Oil for an excavator's bucket cylinder travels along the straight front leg of the boom, between a hose at the bend and a hose at the nose, and 200 such lines are needed a year. The hose unions grip 42 mm outside diameter over 40 mm, with their stops 2,316 mm apart, and three clamps of the same bore stand 191, 1,139 and 2,086 mm from the rear stop. Working pressure is 35 MPa, with peaks of 38, one pump sends 389 l/min through it, up to 740 l/min comes back when the cylinder retracts, and falling soil and stones strike it.

This stretch doesn't flex, and stones would cut a hose, so it is steel tube. The unions and clamps fix 42 mm outside and 2,316 mm length, which leaves the wall to choose.

With 5 mm the bore is 32 mm. At 38 MPa the inner surface carries 38 × (21² + 16²) / (21² − 16²) = 143 MPa, well under half of what S355 yields at. A 3 mm wall would carry about 250 MPa, with little left for dents and pressure shocks. The price of the thicker wall is speed: 389 l/min through 32 mm flows at 8 m/s, and the returning 740 l/min at 15 m/s, which I accept in a short straight run.

The line is hydraulic tube sawn square. It has no bends, flanges or threads, so an owner can cut a replacement in any workshop, though its unions must be swaged on.

CAD program (CadQuery, mm):

```python
"""Front line, drawn along z about its middle; the rear stop lies at z = -1158."""

import math
import cadquery as cq

BOOM_FLANGE_T = 20
BOOM_BACK_KNEE = (2465, 1722, 2730)
BOOM_BACK_END = (6500, 392)
BOOM_FOOT_R = 165
LINE_D = 42
LINE_WALL = 5
LINE_H = 100


def polar(r, angle, centre=(0, 0)):
    return centre[0] + r * math.cos(math.radians(angle)), centre[1] + r * math.sin(math.radians(angle))


def heading(a, b):
    return math.degrees(math.atan2(b[1] - a[1], b[0] - a[0]))


def between(a, b, x=None, y=None):
    """The point of the line through a and b that has this x or y."""
    f = (x - a[0]) / (b[0] - a[0]) if y is None else (y - a[1]) / (b[1] - a[1])
    return a[0] + f * (b[0] - a[0]), a[1] + f * (b[1] - a[1])


def touch(point, centre, r, side):
    """Where a tangent from the point meets the circle."""
    return polar(r, heading(centre, point) + side * math.degrees(math.acos(r / math.dist(point[:2], centre))), centre)


def beside(corners, t):
    """The same open route, t to its left."""
    ways, moved = [heading(a, b) for a, b in zip(corners, corners[1:])], []
    for corner, before, after in zip(corners, ways[:1] + ways, ways + ways[-1:]):
        turn = (after - before + 180) % 360 - 180
        point = polar(t / math.cos(math.radians(turn / 2)), before + turn / 2 + 90, corner)
        moved.append((*point, corner[2] - (t if turn > 0 else -t)) if len(corner) == 3 else point)
    return moved


BOOM_BACK = [touch(BOOM_BACK_KNEE, (0, 0), BOOM_FOOT_R, 1), BOOM_BACK_KNEE, BOOM_BACK_END]
BOOM_TOP = beside(BOOM_BACK, BOOM_FLANGE_T)
BOOM_LINES = beside(BOOM_TOP, LINE_H)
FRONT_LINE = [between(*BOOM_LINES[1:], x) for x in (4150, 6350)]
outer = LINE_D
inner = LINE_D - 2 * LINE_WALL
length = math.dist(*FRONT_LINE)

result = (
    cq.Workplane("XY", origin=(0, 0, -length / 2))
    .circle(outer / 2)
    .circle(inner / 2)
    .extrude(length)
)
```
